Four microscope objectives, each about 75 g with a 24 mm barrel and an RMS thread 20.32 x 0.706 mm, 4.5 mm long, are to be swung into a vertical beam one after another. The part that holds them turns about an axis leaning 18° from the beam and 18 mm from the point where the working objective's shoulder crosses it. From that point's level, measured down the axis, a ring of 2.5 mm balls lies at 10.4 mm on a 54 mm pitch circle. It runs on a fixed seat 57.2 mm across, whose top is at 10.8 mm. A 4 mm stud passes through the centre, and a 9 mm spring washer under its head presses down with 20 N. A spring blade 4 mm wide, its crest rounded to 2 mm radius, pushes up from below at 30.9 mm radius and should click every 90°. In a notch the centre of its crest's curve lies at 12.9 mm; between notches it pushes with about 3.5 N. Fingers turn the rim and may press on it with 10 N; 1,000 are made yearly.

Each port must lean 18° to the axis, so that whichever objective comes round stands upright. At 18 mm radius the shoulders' centres are 25.5 mm apart. As the shoulders tilt with the ports, this leaves 2.0 mm between 24 mm barrels, and they spread apart upwards.

I turn the body from brass, which takes fine threads well, and chrome it for the fingers. The top is a cone square to the ports, with a flat 24.5 mm seat cut for each shoulder. A V groove runs on the balls. The 64 mm rim lies 5 mm outside them, so a 10 N push tips with 50 N mm against the washer's 20 x 27 = 540 N mm. Opposite the push, the blade can add 3.5 x (30.9 + 27) = 203 N mm; the 253 N mm together still leave the turret on its balls.

Two V cuts across the skirt's underside make four notches. They are milled in the same set-up as the race.

The price of this compact layout is thin metal, as the port bores converge toward the underside. Kept at their full 20.32 mm, they would leave 0.01 mm there between neighbours and 0.2 mm beside the race, edges that would tear out in machining. So the threads stop at 5.5 mm, 1 mm past the end of the objective's, and the ports go on at 18 mm: that still passes the 16 mm beam, and leaves 2.4 mm between ports and 0.9 mm beside the race.

The part in build123d (millimetres):

```python
"""Turret."""

from math import radians, sqrt, tan
from build123d import *

CUT = Mode.SUBTRACT
UP = Rot(0, 0, 0)
FRONT = Rot(90, 0, 0)


def sunk(places, depth):
    return [p * Pos(0, 0, -depth) for p in places]


TILT = 18
PORT_R = 18
TURRET_D = 64
TURRET_SKIRT = -11.8
PORTS = [Rot(0, 0, a) * Pos(-PORT_R, 0, 0) * Rot(0, -TILT, 0) for a in (0, 90, 180, 270)]
RMS = 20.32
RACE_R = 27
RACE_Z = -10.4
BALL = 2.5
SEAT_Z = -14.8
BLADE_T = 0.4
BLADE_R = 1.6
BLADE_CREST = Vector(14.73, 0, 1.915)  # centre of the blade's rounded crest: x along the blade from its foot, z up from SEAT_Z, where the blade is mounted
NOTCH_Z = SEAT_Z + BLADE_CREST.Z + (BLADE_R + BLADE_T) * sqrt(2)


def turned(*profile, at=UP, mode=Mode.ADD):
    """A revolved outline of (d, z), or (d, z, corner radius)."""
    with BuildSketch(Plane(at * Plane.XZ.location)) as outline:
        Polygon(*[(d / 2, z) for d, z, *_ in profile], align=None)
        for d, z, r in (corner for corner in profile if len(corner) == 3):
            fillet(outline.vertices().sort_by_distance((d / 2, z))[0], r)
    revolve(outline.sketch, Axis.Z.located(at), mode=mode)


def prism(corners, z0, z1, r=0, at=UP, mode=Mode.ADD, taper=0):
    with BuildSketch(Plane(at).offset(z0)) as outline:
        Polygon(*corners, align=None)
        if r:
            fillet(outline.vertices(), r)
    extrude(outline.sketch, z1 - z0, dir=Plane(at).z_dir, taper=taper, mode=mode)


def holes(places, d, depth, above=0):
    with Locations(*sunk(places, (depth - above) / 2)):
        Cylinder(d / 2, depth + above, mode=CUT)


def race():
    """The V groove that the balls run in, cut by the upper half of a square on edge; the lower half meets no metal."""
    v = BALL / sqrt(2)
    turned((2 * (RACE_R - v), RACE_Z), (2 * RACE_R, RACE_Z - v), (2 * (RACE_R + v), RACE_Z), (2 * RACE_R, RACE_Z + v), mode=CUT)


cone = [(d, 1.2 + (PORT_R - d / 2) * tan(radians(TILT))) for d in (TURRET_D, 11)]
with BuildPart() as turret:
    turned((4.1, RACE_Z + 0.4), (58, RACE_Z + 0.4), (58, TURRET_SKIRT), (TURRET_D, TURRET_SKIRT), *cone, (4.1, cone[1][1]))
    race()
    holes(PORTS, 18, 15)  # narrower than the threads, to keep metal between the ports and beside the race
    holes(PORTS, RMS, 5.5)
    holes(PORTS, 24.5, 0, 6)
    for a in (0, 90):
        prism([(0, NOTCH_Z), (-2, NOTCH_Z - 2), (2, NOTCH_Z - 2)], -40, 40, at=Rot(0, 0, a) * FRONT, mode=CUT)

result = turret.part
```
